A fan must blow 50 m³/h through a finned heat sink and out through slots in the floor below it, and this part carries the fan and guides the air. Taking x from the sink's middle, y outward from its flat face and z up from its lower end, the sink is 100 wide and 145 high, its fins stand from y 10 to 50, and both flanks have M3 threads at y 5, z 15 and 125; the fan is 80 x 80 x 25, weighs 110 g, has M4 holes on a 71.5 square and is centred at z 100; the floor lies at z -17, with a 3 mm soft foam seal on it and slots from y 3 to 53. A thermostat lies on the upper end of the sink's base, and a foam gasket behind the sink, 104 wide, reaches down to the floor and shuts the back of the space under the sink. The air is damp at times and reaches about 40 °C, and 240 are needed a year.

This is a duct with a fan on its face, so one folded sheet does the job. Aluminium 5052, 1.5 mm thick, needs no coating in damp air.

The sides fold back to the sink's flat face and lie against its flanks, 100 mm apart inside, where four M3 screws hold them through 3.8 mm holes. The top folds back 0.5 mm above the fins and stops 0.5 mm short of the sink's base, clear of the thermostat. That shuts the way up, and the air has to leave downward. The lower edge ends 2 mm above the floor, so it squeezes the 3 mm seal.

The face stands 5 mm off the fins' tips. That leaves room for the fan's M4 clinch nuts, 2 mm high, and their screw ends. Its opening is 76 mm, just inside the fan's frame. Below the opening, air would slip down the 5 mm gap past the fins. So a soft foam strip, 97 mm wide, 55 high and 7 thick, is glued inside the face from z 0 up, and the fins' tips squeeze it to 5 mm.

CAD program (FreeCAD, mm):

```python
"""Air baffle. x and y are the brief's; z counts from 85 above the sink's lower end."""

import math

import FreeCAD as App
import Part
from FreeCAD import Vector

UP = Vector(0, 0, 1)
RIGHT = Vector(1, 0, 0)
LEFT = Vector(-1, 0, 0)
BACK = Vector(0, 1, 0)
FRONT = Vector(0, -1, 0)
SIDES = (-1, 1)


def spots(points, out):
    """Places for holes and fasteners: at each point, with z pointing out of the face."""
    return [App.Placement(Vector(*point), App.Rotation(UP, out)) for point in points]


def across(points, y, out):
    return spots([(x, y, z) for x, z in points], out)


def along(points, x, out):
    return spots([(x, y, z) for y, z in points], out)


def grid(xs, ys):
    return [(x, y) for x in xs for y in ys]


def square(a, b=None, centre=(0, 0)):
    return [(centre[0] + i * a / 2, centre[1] + j * (b or a) / 2) for i in SIDES for j in SIDES]


def shifted(points, by):
    return [(x + by[0], y + by[1]) for x, y in points]


WIDE_CLEAR = {3: 3.8, 4: 4.8}  # across folds, which stray by 0.3
CLINCH = {3: (4.2, 6.3, 1.5), 4: (5.4, 7.9, 2), 6: (8.7, 11, 4)}  # hole, body, height
FOOT_H = 12
PANEL_T = 1.5
PAN_T = 2
BLOCK_Z = 116
PAN_TOP = FOOT_H + PAN_T - BLOCK_Z
SINK_W = 100
SINK_Z = (-85, 60)
SINK_BASE = 10
FIN_H = 40
BAFFLE_Y, BAFFLE_LOW, BAFFLE_HOLES = SINK_BASE + FIN_H + 5, PAN_TOP + 2, grid((SINK_BASE / 2,), (-70, 40))
FAN_SIDE = 80
FAN_Z = 15
FAN_HOLES = square(71.5)


def block(xs, ys, zs):
    return Part.makeBox(abs(xs[1] - xs[0]), abs(ys[1] - ys[0]), abs(zs[1] - zs[0]),
                        Vector(min(xs), min(ys), min(zs)))


def drilled(places, d, depth):
    hole = Part.makeCylinder(d / 2, depth, Vector(0, 0, -depth))
    return [hole.transformed(place.toMatrix()) for place in places]


def flange(start, end, out, up, height, t, wider=(0, 0)):
    """A square bend of inner radius t from the line start-end on a sheet's outer face, and the flange beyond it; wider closes a corner."""
    length = (end - start).Length
    run = (end - start) * (1 / length)
    centre = start + up * (2 * t)
    middle = (out - up) * math.sqrt(0.5)
    bend = Part.Face(Part.Wire([
        Part.Arc(centre - up * (2 * t), centre + middle * (2 * t), centre + out * (2 * t)).toShape(),
        Part.LineSegment(centre + out * (2 * t), centre + out * t).toShape(),
        Part.Arc(centre + out * t, centre + middle * t, centre - up * t).toShape(),
        Part.LineSegment(centre - up * t, centre - up * (2 * t)).toShape(),
    ]))
    corner = centre - run * wider[0] + out * t
    rise = up * (height - 2 * t)
    leg = Part.Face(Part.makePolygon([corner, corner + out * t, corner + out * t + rise, corner + rise, corner]))
    return [bend.extrude(run * length), leg.extrude(run * (length + sum(wider)))]


def hood_of_sheet(origin, sideways, inward, width, height, depth, t, top_depth=None):
    """A face with two side flanges and a top flange folded back, the corners closed to 0.2."""
    half, top = width / 2 - 2 * t, origin + UP * (height - 2 * t)
    sheet = block(*zip(origin - sideways * half, top + sideways * half + inward * t))
    flanges = []
    for way in (sideways, sideways * -1):
        flanges += flange(origin + way * half, top + way * half, way, inward, depth, t, (0, 2 * t))
    flanges += flange(top - sideways * half, top + sideways * half, UP, inward, top_depth or depth, t, (t - 0.2, t - 0.2))
    return sheet.multiFuse(flanges).removeSplitter()


SINK_FAN_HOLES = shifted(FAN_HOLES, (0, FAN_Z))

face = BAFFLE_Y + PANEL_T
baffle = hood_of_sheet(Vector(0, face, BAFFLE_LOW), RIGHT, FRONT, SINK_W + 2 * PANEL_T, SINK_Z[1] - BAFFLE_LOW + 2, face, PANEL_T, face - SINK_BASE - 0.5)
holes = drilled(across([(0, FAN_Z)], face, BACK), FAN_SIDE - 4, PANEL_T)
holes += drilled(across(SINK_FAN_HOLES, face, BACK), CLINCH[4][0], PANEL_T)
for side, out in zip(SIDES, (LEFT, RIGHT)):
    holes += drilled(along(BAFFLE_HOLES, side * (SINK_W / 2 + PANEL_T), out), WIDE_CLEAR[3], PANEL_T)

result = baffle.cut(holes)
Part.show(result)
```
